A 240 V bushing leaves the side of an outdoor transformer through an oil-filled steel tube, 40 outside and 34 inside, and this part closes the tube's outer end and gives the bushing its seat. On the tube's axis it meets the bushing's 26 mm shank, for which the standard hole is 28, a flat gasket 56 outside and 27 inside, and a clamping ring 88 across and 17 thick, held by four M6 x 25 bolts with 1.6 mm washers on a 76 mm circle, at 45° to the vertical. The tube ends 2 mm beyond the tips of the tank's cooling fins, two of which stand 40 to either side of the axis; the oil reaches 0.35 bar, and 500 are needed a year.

This seat has to be flat, oil-tight and able to hold four M6 threads. It is a disc of S235, because it is welded to a steel tube, laser cut with its 28 mm hole. The small holes are drilled and tapped afterwards.

The disc is 90 across, just over the 88 of the clamping ring, so the ring lands fully on it. That covers the fins at 40 to either side, but the back of the disc lies on the tube's end and so clears their tips by 2 mm.

At 8 mm thick it takes 25 - 17 - 1.6 = 6.4 mm of each bolt, a little over one diameter, and no bolt reaches the back. The threaded holes go right through. They can't leak, as their inner edges lie 35 from the axis and the tube's outside only 20. Edges are tumbled, and the threads are plugged when the tank is painted.

The part in OpenSCAD (millimetres):

```openscad
// Entry flange.

$fn = 96;

SMALL_HOLE = 28;
ENTRY_FLANGE_D = 90;
ENTRY_FLANGE_T = 8;
GLAND_PCD = 76;

eps = 0.01;

module ring(outside, bore, height) {
    linear_extrude(height)
        difference() {
            circle(d = outside);
            circle(d = bore);
        }
}

difference() {
    ring(ENTRY_FLANGE_D, SMALL_HOLE, ENTRY_FLANGE_T);
    for (k = [0:3])
        rotate([0, 0, 45 + 90 * k])
            translate([GLAND_PCD / 2, 0, -eps])
                cylinder(r = 3, h = ENTRY_FLANGE_T + 2 * eps);
}
```
